Under each deck of a folding bed, a lever makes the leg fold as the deck rises. Please design it.

Datum: its upper pivot, on the deck. The lower pivot, on the leg, is 346.2 mm away; it must match the leg's side braces, since they swing together. On the straight line between the two, a spring stud sits at 110 mm and a push-pull rod's pin at 165 mm. All four take M6 screws and are parallel. With the deck level, the underside of its plywood lies 10 mm above the upper pivot, and the lever's end must turn beneath it. The rod and both pivot lugs lie on one side of the lever, the spring on the other.

It swings through about 116 degrees. The rod may pull with an estimated 420 N, and the spring with 240 N. It works indoors, out of sight. The bed has two, which makes 6,000 a year.

Since the rod and the lugs lie on one face and the spring on the other, a flat plate does the job. It is 4 mm S235 steel, stamped with all four 6.5 mm holes in one die, so that their spacing matches the braces on every piece.

The lever bends most at the rod's pin. There it is 29.5 mm deep, widened on one edge only, and it narrows to 19 mm at the pivots. The highest stress is 95 mm from the upper pivot, where the widening starts. With rod and spring both taken as pulling square to the lever, the moment there is about 36 N m, and on 4 x 19² / 6 = 241 mm³ that is 151 MPa, against a yield of 235.

The ends are rounded at 9 mm, so the upper one reaches 9.7 mm from its pivot and turns 0.3 mm below the plywood when its screw is centred. The play in the holes, up to 0.5 mm, can use that up, and the end may then rub on the wood. So the upper end must be cut 1.5 mm shorter, to 8 mm from its pivot, with the same rounding. Over its swing it then rises at most 9.1 mm above the pivot, which leaves 0.9 mm, more than the play. The lever is powder coated, and the holes have room for the coat.

The part in CadQuery (millimetres):

```python
"""Lever."""

import math
import cadquery as cq

LENGTH = 1956
DECK_TOP = 356
BIG = 25
SMALL = 20
STRIP_W = 20
THICK = 4
BOARD = 6
HOLE = 6.5
FRAME_TOP = DECK_TOP - BOARD
RAIL_Z = FRAME_TOP - SMALL / 2
BRACE_X = 705
LEG_X = (LENGTH - BIG) / 2
BRACE_Z = 112
BRACE_L = math.hypot(LEG_X - BRACE_X, RAIL_Z - BRACE_Z)
EAR = (165, 0)
EYE = 9.5
LEVER = [(-EYE, -EYE, 9), (95, -EYE, 15), (EAR[0] - 8, -STRIP_W, 12), (EAR[0] + 8, -STRIP_W, 12),
         (BRACE_L + EYE, -EYE, 9), (BRACE_L + EYE, EYE, 9), (-EYE, EYE, 9)]
SPRING_ARM = 110
corners = LEVER
thickness = THICK
holes = [(0, 0), (SPRING_ARM, 0), EAR, (BRACE_L, 0)]

outline = cq.Sketch().polygon([corner[:2] for corner in corners + corners[:1]])
for x, y, radius in corners:
    outline = outline.vertices(cq.selectors.NearestToPointSelector((x, y, 0))).fillet(radius).reset()

plate = (
    cq.Workplane("XY")
    .placeSketch(outline)
    .extrude(thickness)
    .cut(cq.Workplane("XY").pushPoints(holes).circle(HOLE / 2).extrude(thickness))
)

result = plate
```
